The thin sheet base of our sausage stuffer needs a stiffener under each of its two uprights. Design that stiffener.

It is welded against the underside of the base's top, which is 1.5 mm stainless 304 and flat for 272 mm from front to back. Two M8 bolts come down through sheet and stiffener, 46 mm in front of and behind the middle. Each gets a 16 mm washer and a lock nut, 13 mm across flats, from below, and a socket must reach it. Corner plates for the feet lie 22.5 mm below that underside and pass beneath the stiffener's ends, so stay above them.

When the operator pushes the machine, each upright puts a moment of about 22 Nm into its stiffener, in the front-to-back direction. The space below is damp and rarely cleaned. Quantity: 4,000 a year, two per machine.

A flat strip does nothing here: 40 mm of 1.5 mm sheet has a section modulus of 40 x 1.5² / 6 = 15 mm³. Folded into a channel 40 mm wide and 20 mm deep it has about 300 mm³ through a bolt hole, and 22 Nm gives 73 MPa.

The web lies against the base and the flanges point down. That leaves 37 mm between them, enough for washer, nut and socket. The depth of 20 mm clears the corner plates by 2.5 mm. The length of 270 mm uses nearly all of the flat, so the load is spread towards the feet.

I use the same 304 in 1.5 mm as the base, so that the two weld easily and neither rusts. The rail is laser cut, with two 9 mm holes 92 mm apart, folded, and passivated after welding; nobody sees it, so it isn't polished.

CAD program (FreeCAD, mm):

```python
"""Base rail."""

import FreeCAD as App
import Part
from FreeCAD import Vector

BASE_T = 1.5
RAIL_L, RAIL_W, RAIL_H = 270, 40, 20  # a channel stiffens the base under each upright
BOLT_Y = 46
CLEAR = {3: 3.4, 4: 4.5, 8: 9, 10: 10.5, 12: 12.5, 16: 16.2}  # clearance holes

t = BASE_T


def rounded_bar(width, height, radius):
    """Bar along Y, standing on z = -RAIL_H, its two long top edges rounded."""
    bar = Part.makeBox(width, RAIL_L, height, Vector(-width / 2, -RAIL_L / 2, -RAIL_H))
    top = height - RAIL_H
    edges = [
        e
        for e in bar.Edges
        if abs(e.Length - RAIL_L) < 1e-6 and abs(e.CenterOfMass.z - top) < 1e-6
    ]
    return bar.makeFillet(radius, edges)


# inside of the channel, bend radius t
inside = rounded_bar(RAIL_W - 2 * t, RAIL_H - t, t)

holes = [
    Part.makeCylinder(CLEAR[8] / 2, 2 * RAIL_H, Vector(0, y, -RAIL_H))
    for y in (-BOLT_Y, BOLT_Y)
]

result = rounded_bar(RAIL_W, RAIL_H, 2 * t).cut(inside).cut(holes)
Part.show(result)
```
